Design the arm that carries one motor of a quadcopter flown hard and crashed often; one pattern must serve all four corners, 8,000 a year, and the shop has no carbon laminate. With the motor's axis as origin and x toward the body, the motor takes four M3 screws on a 16 mm circle at 45° and has a 7 mm clip and shaft end reaching 1.8 mm below its face, while a foot underneath has a 7.8 mm central spigot and a 2.3 mm peg at (−11.5, 0). Body plates clamp both faces from x = 72.5 inward with M3 screws at (78, 0) and (100, 5), a fixed 5.7 mm screw head occupies (90.9, 5.6) and must stay when the arm is removed, the opposite arm begins at the line from (109.0, 4.9) to (101.4, −6.0), the aircraft's centre line, three 1.7 mm leads lie side by side on top, and the motor, 29 mm across, lifts with 17 N.

Thrust bends the arm most where the plates let go of it: 17 × 72.5 = 1,230 N mm. A shank 10 mm wide and 5 mm thick has a section modulus of 41.7 mm³, so the stress is 30 MPa. Phenolic laminate bears that, but with a modulus near 8 GPa the tip rises 2.6 mm. This is the arm's weak point, and only a stiffer sheet cures it at this section.

It is routed flat, with no pockets, so it can be turned over to serve the other diagonal. The 10 mm width also seats the three leads.

An 8 mm hole clears the motor's clip from above and takes the foot's spigot from below. The pad's tip reaches 16 mm, 1.5 mm beyond the motor, so a knock along the arm that gets past the blades meets the arm first. Straight ahead in flight is 55° off the arm's line: there the pad reaches only 13.6 mm, and the motor, 0.9 mm further out, is hit first.

The root is notched round the fixed screw head with 0.25 mm to spare. The notch is an open corner, so the arm slides along the aircraft's centre line past the head, then out.

The part in CadQuery (millimetres):

```python
"""Arm. The motor stands at the origin and the shank runs along +x; two of the four are turned over."""

import math
import cadquery as cq

SIDES = (1, -1)
M3_CLEAR = 3.2
MOTOR_X, MOTOR_Y, ARM_ANGLE = 86.5, 72, 35
ARM_T = 5
STACK_PITCH = 30.5  # standard 30.5 x 30.5 M3 stack pattern
ARM_W, ROOT_GAP, ROOT_Y = 10, 0.05, 5.5
ARM_SCREWS = [(78, 0), (100, 5)]  # along the arm from the motor, and across it
HEAD_CLEAR = 6.2  # round the head of an M3 button screw
MOTOR_PCD, CLIP_HOLE = 16, 8  # standard motor mount, four M3 on a 16 mm circle
PEG_D = 2.5
FOOT_PEG = (-11.5, 0)


def to_arm(x, y):
    """Turns a plan position on the aircraft, x to the left of its centre and y aft, into the rear left arm's own x and y."""
    cos, sin = math.cos(math.radians(ARM_ANGLE)), math.sin(math.radians(ARM_ANGLE))
    return (MOTOR_X - x) * cos + (MOTOR_Y - y) * sin, (MOTOR_Y - y) * cos - (MOTOR_X - x) * sin


def square(pitch, y=0):
    return [(side * pitch / 2, y + end * pitch / 2) for end in SIDES for side in SIDES]


def rounded(corners):
    """A face from corners (x, y, radius)."""
    face = cq.Face.makeFromWires(cq.Wire.makePolygon([cq.Vector(x, y, 0) for x, y, _ in corners], close=True))
    for x, y, radius in corners:
        corner = min(face.Vertices(), key=lambda v: (v.Center() - cq.Vector(x, y, 0)).Length)
        face = face.fillet2D(radius, [corner])
    return face


MOTOR_HOLES = square(MOTOR_PCD * math.sqrt(0.5))
PAD_EDGE = [(10.5, 6, 2), (9.5, 11, 3), (2.8, 11, 2.5), (0, 8.6, 2), (-2.8, 11, 2.5), (-9.5, 11, 3.5), (-11, 5.5, 2), (-16, 3.5, 2.5)]
PAD = PAD_EDGE + [(s, -t, r) for s, t, r in reversed(PAD_EDGE)]
NOTCH_X, NOTCH_Y = (STACK_PITCH - HEAD_CLEAR) / 2, (STACK_PITCH + HEAD_CLEAR) / 2
ARM_ROOT = [(70, -ARM_W / 2, 20), (76, -6, 20), (*to_arm(ROOT_GAP, 18.7), 0.5), (*to_arm(ROOT_GAP, ROOT_Y), 0.5), (*to_arm(NOTCH_X, ROOT_Y), 2.5),
            (*to_arm(NOTCH_X, NOTCH_Y), HEAD_CLEAR / 2), (*to_arm(24.5, NOTCH_Y), 4), (70, ARM_W / 2, 20)]

outline = rounded([(16, ARM_W / 2, 6), *PAD, (16, -ARM_W / 2, 6), *ARM_ROOT])

result = (
    cq.Workplane("XY")
    .add(outline.outerWire())
    .toPending()
    .extrude(ARM_T)
    .faces(">Z")
    .workplane(origin=(0, 0, 0))
    .pushPoints(MOTOR_HOLES + ARM_SCREWS)
    .hole(M3_CLEAR)
    .pushPoints([FOOT_PEG])
    .hole(PEG_D)
    .pushPoints([(0, 0)])
    .hole(CLIP_HOLE)
)
```
